A small steel lid, 80 x 88 mm and 3 mm thick, closes a 60 x 68 window in the flat connector plate of a robot's base. The battery behind it is changed every few years, so the joint is opened and closed again. Design the seal between the two. From the common centre of lid and window, four M4 screws stand at 35 across and 28 up and down. Nothing moves, and there is no pressure, but dust and splashing coolant must stay out to IP54. The yearly need is 800.

A flat ring is enough, because both faces are flat and only splash has to be kept out. It is cut by laser from 1.5 mm NBR sheet, which stands oil and coolant and needs no mould.

The outside follows the lid at 80 x 88 and the inside follows the window at 60 x 68. That leaves a band 10 mm wide all round. The screws pass through 4.5 mm holes in the middle of the side bands, with 2.75 mm of rubber left on either side of each hole.

The screws should press it to about 1.2 mm, a fifth of its thickness. That closes small unevenness in the faces without bowing the 3 mm lid much between screws 70 mm apart.

The part in build123d (millimetres):

```python
"""Lid gasket."""

import math
from typing import NamedTuple
from build123d import *

FLOOR = Location()
STOCK = 3
GASKET = 1.5
LEAD = 0.6  # lead-in of bores and spigots
DRILL_POINT = 140
WAYS = {"+X": (1, 0, 0), "-X": (-1, 0, 0), "+Y": (0, 1, 0), "-Y": (0, -1, 0), "+Z": (0, 0, 1), "-Z": (0, 0, -1)}


class Thread(NamedTuple):
    pitch: float
    clear: float  # clearance hole
    head: float  # ISO 4762
    key: float
    sink: float  # counterbore


METRIC = {3: Thread(0.5, 3.4, 5.5, 2.5, 6.5), 4: Thread(0.7, 4.5, 7, 3, 8), 5: Thread(0.8, 5.5, 8.5, 4, 10), 6: Thread(1, 6.6, 10, 5, 11), 8: Thread(1.25, 9, 13, 6, 15),
          10: Thread(1.5, 11, 16, 8, 18), 12: Thread(1.75, 13.5, 18, 10, 20), 16: Thread(2, 17.5, 24, 14, 26), 20: Thread(2.5, 22, 30, 17, 38)}


def polar(radius, angle, at=(0, 0)):
    return (at[0] + radius * math.cos(math.radians(angle)), at[1] + radius * math.sin(math.radians(angle)))


def grid(width, height, at=(0, 0)):
    """The four corners of a rectangle, anticlockwise."""
    return [(at[0] + u * width / 2, at[1] + v * height / 2) for u, v in ((1, -1), (1, 1), (-1, 1), (-1, -1))]


def corners(width, height, radius, at=(0, 0)):
    """The corners of a rounded rectangle, each with its radius."""
    return [(*p, radius) for p in grid(width, height, at)]


class Side(NamedTuple):
    """A face square to an axis: the way it looks and its level. Places on it are (x, y), (x, z) or (y, z)."""
    way: str
    level: float

    def down(self, depth):
        return Side(self.way, self.level - depth * sum(WAYS[self.way]))

    def back(self):
        return Side({"+": "-", "-": "+"}[self.way[0]] + self.way[1], self.level)

    def point(self, u=0, v=0):
        return Vector({"X": (self.level, u, v), "Y": (u, self.level, v), "Z": (u, v, self.level)}[self.way[1]])

    def at(self, u=0, v=0, angle=0):
        """Where a piece stands on the face, its x turned from u toward v."""
        return Plane(self.point(u, v), self.point(*polar(1, angle)) - self.point(), WAYS[self.way]).location

    def plane(self):
        return Plane(self.point(), self.point(1, 0) - self.point(), WAYS[{"X": "+X", "Y": "-Y", "Z": "+Z"}[self.way[1]]])


class Flat(NamedTuple):
    """An open face: the stock above it goes, inside a round (d) or a rectangle (width, height); fit: it gets a finishing pass."""
    name: str
    side: Side
    size: object
    at: tuple = (0, 0)
    stock: float = STOCK
    hole: float = 0  # open in the middle
    fit: bool = False


class Bore(NamedTuple):
    """A round seat or recess; cored: what is open already; island: a spigot that stays in it."""
    name: str
    side: Side
    d: float
    depth: float
    at: tuple = (0, 0)
    cored: float = 0
    fit: bool = False
    island: float = 0


class Pocket(NamedTuple):
    """A window or recess round the given circles (u, v, radius); rim: only so much of it is metal; frame: of a slanted one; fit: its floor gets a finishing pass."""
    name: str
    side: Side
    circles: list
    depth: float
    rim: float = 0
    frame: Location = FLOOR
    fit: bool = False


class Groove(NamedTuple):
    """An undercut in a bore, from the side's level down."""
    name: str
    side: Side
    d: float
    width: float
    bore: float
    at: tuple = (0, 0)


class Track(NamedTuple):
    """A round-ended slot about the origin: the radius of its middle, and the angles of its ends' centres."""
    name: str
    side: Side
    radius: float
    width: float
    start: float
    end: float
    depth: float


class Lead(NamedTuple):
    """The lead-in of a bore that is cut from the other side."""
    name: str
    side: Side
    d: float
    at: tuple = (0, 0)


class Spots(NamedTuple):
    """Seats for screw heads, cut by a flat drill."""
    name: str
    side: Side
    at: list
    d: float
    depth: float


class Holes(NamedTuple):
    """Drilled holes; tapped if they have a pitch; sink: (d, depth) of a counterbore, cone: d of a countersink; on: how deep the drill runs on; frame: of a slanted hole."""
    name: str
    side: Side
    at: list
    d: float
    depth: float
    pitch: float = 0
    reamed: bool = False
    through: bool = False
    sink: tuple = None
    cone: float = 0
    on: float = 0
    frame: Location = FLOOR
    point: float = DRILL_POINT

    @property
    def drill(self):
        return round(20 * (self.d - self.pitch - 0.2 * self.reamed)) / 20

    @property
    def drilled(self):
        """Depth of the drill's full diameter."""
        return self.on or self.depth + (0 if self.through else 2 * self.pitch + self.reamed)


def outline(points):
    """A sketch through (u, v) or (u, v, corner radius)."""
    with BuildSketch() as shape:
        Polygon(*[p[:2] for p in points], align=None)
        for p in points:
            if len(p) > 2 and p[2]:
                fillet(shape.vertices().sort_by_distance((*p[:2], 0))[0], p[2])
    face = shape.sketch.face()
    return face if face.normal_at().Z > 0 else -face


def tangents(circles):
    """For circles in anticlockwise order: the angle at which the outer tangent leaves each for the next."""
    return [math.degrees(math.atan2(b[1] - a[1], b[0] - a[0]) - math.acos((a[2] - b[2]) / math.dist(a[:2], b[:2]))) for a, b in zip(circles, circles[1:] + circles[:1])]


def hull(circles, inset=0):
    """A sketch stretched round circles (u, v, radius), given anticlockwise."""
    angles = tangents(circles)
    with BuildSketch() as shape:
        with BuildLine():
            for c, following, start, end in zip(circles, circles[1:] + circles[:1], angles[-1:] + angles[:-1], angles):
                CenterArc(c[:2], c[2] - inset, start, (end - start) % 360)
                Line(polar(c[2] - inset, end, c), polar(following[2] - inset, end, following))
        make_face()
    return shape.sketch.face()


def curved_slot(track):
    with BuildSketch() as shape:
        with BuildLine() as middle:
            CenterArc((0, 0), track.radius, track.start, track.end - track.start)
        SlotArc(middle.edge(), track.width)
    return shape.sketch.face()


def slab(shape, side, height, draft=0, edge=0):
    """A sketch drawn up from a side, with draft, its far edge rounded."""
    with BuildPart() as solid:
        extrude(side.plane() * shape, height, dir=WAYS[side.way], taper=draft)
        if edge:
            fillet(solid.faces().sort_by(Axis((0, 0, 0), WAYS[side.way]))[-1].edges(), edge)
    return solid.part


def turned(profile, axis="Z", at=(0, 0)):
    """A profile of (radius, level) or (radius, level, corner radius) revolved about an axis through a place."""
    place = Plane(Side("+" + axis, 0).at(*at))
    with BuildPart() as solid:
        revolve(Plane(place.origin, place.x_dir, -place.y_dir) * outline(profile), Axis(place.origin, place.z_dir))
    return solid.part


def cutter(cut):
    """The room that one hole, bore or groove takes, below z = 0."""
    r = cut.d / 2
    if isinstance(cut, Groove):
        return turned([(0, 0), (r, 0), (r, -cut.width), (0, -cut.width)])
    if isinstance(cut, Lead):
        return turned([(0, 0), (r + LEAD, 0), (r - 1, -LEAD - 1), (0, -LEAD - 1)])
    if isinstance(cut, Spots):
        return turned([(0, 0), (r, 0), (r, -cut.depth), (0, -cut.depth)])
    if isinstance(cut, Bore):
        if cut.island:
            s = cut.island / 2
            return turned([(s - LEAD, 0), (r, 0), (r, -cut.depth), (s, -cut.depth), (s, -LEAD)])
        return turned([(0, 0), *([(r + LEAD, 0), (r, -LEAD)] if cut.fit else [(r, 0)]), (r, -cut.depth), (0, -cut.depth)])
    mouth = [(cut.sink[0] / 2, 0), (cut.sink[0] / 2, -cut.sink[1]), (r, -cut.sink[1])] if cut.sink else [(cut.cone / 2, 0), (r, r - cut.cone / 2)] if cut.cone else [(r, 0)]
    core = cut.drill / 2
    tip = cut.drilled + core / math.tan(math.radians(cut.point / 2))
    end = [(0, -cut.depth)] if cut.through else [(core, -cut.depth), (core, -cut.drilled), (0, -tip)] if cut.drilled > cut.depth and core < r else [(0, -tip)]
    return turned([(0, 0), *mouth, (r, -cut.depth), *end])


def machine(cuts):
    """Takes faces, seats, pockets and holes out of the piece that is being built."""
    for cut in cuts:
        if isinstance(cut, Flat):
            with BuildSketch(cut.side.plane()) as area:
                with Locations(cut.at):
                    Rectangle(*cut.size) if isinstance(cut.size, tuple) else Circle(cut.size / 2)
            extrude(area.sketch, cut.stock + 1, dir=WAYS[cut.side.way], mode=Mode.SUBTRACT)
        elif isinstance(cut, Pocket):
            add(cut.frame * slab(hull(cut.circles), cut.side.back(), cut.depth), mode=Mode.SUBTRACT)
        elif isinstance(cut, Track):
            add(slab(curved_slot(cut), cut.side.back(), cut.depth), mode=Mode.SUBTRACT)
        else:
            room, frame = cutter(cut), cut.frame if isinstance(cut, Holes) else FLOOR
            with Locations(*[frame * cut.side.at(*p) for p in (cut.at if isinstance(cut, (Holes, Spots)) else [cut.at])]):
                add(room, mode=Mode.SUBTRACT)


LID = (80, 88)
LID_WINDOW = (60, 68)
LID_HOLES = grid(70, 56)


class Sheet(NamedTuple):
    """Laser-cut sheet on z = 0. Tabs stand up from its edge y = 0, bent at a radius of one thickness; each is drawn from the end of its bend."""
    thick: float
    base: Face
    tabs: tuple = ()
    drilled: tuple = ()


def pierced(edge, *openings):
    """A sketch with openings: other sketches, or (diameter, places)."""
    with BuildSketch() as shape:
        add(edge)
        for opening in openings:
            if isinstance(opening, tuple):
                with Locations(*opening[1]):
                    Circle(opening[0] / 2, mode=Mode.SUBTRACT)
            else:
                add(opening, mode=Mode.SUBTRACT)
    return shape.sketch.face()


def passing(m, places):
    return METRIC[m].clear, places


LID_GASKET = Sheet(GASKET, pierced(outline(corners(*LID, 5)), outline(corners(*LID_WINDOW, 4)), passing(4, LID_HOLES)))
sheet = LID_GASKET

t = sheet.thick
with BuildPart() as piece:
    extrude(sheet.base, t, dir=WAYS["+Z"])
    for tab in sheet.tabs:
        root = tab.edges().sort_by(Axis.Y)[0].bounding_box()
        revolve(Plane.XZ * outline(grid(root.size.X, t, (root.center().X, t / 2))), Axis((0, 0, 2 * t), WAYS["+X"]), 90)
        extrude(Plane.XZ.offset(-t) * Pos(0, 2 * t) * tab, t, dir=WAYS["+Y"])
    machine(sheet.drilled)

result = piece.part
```
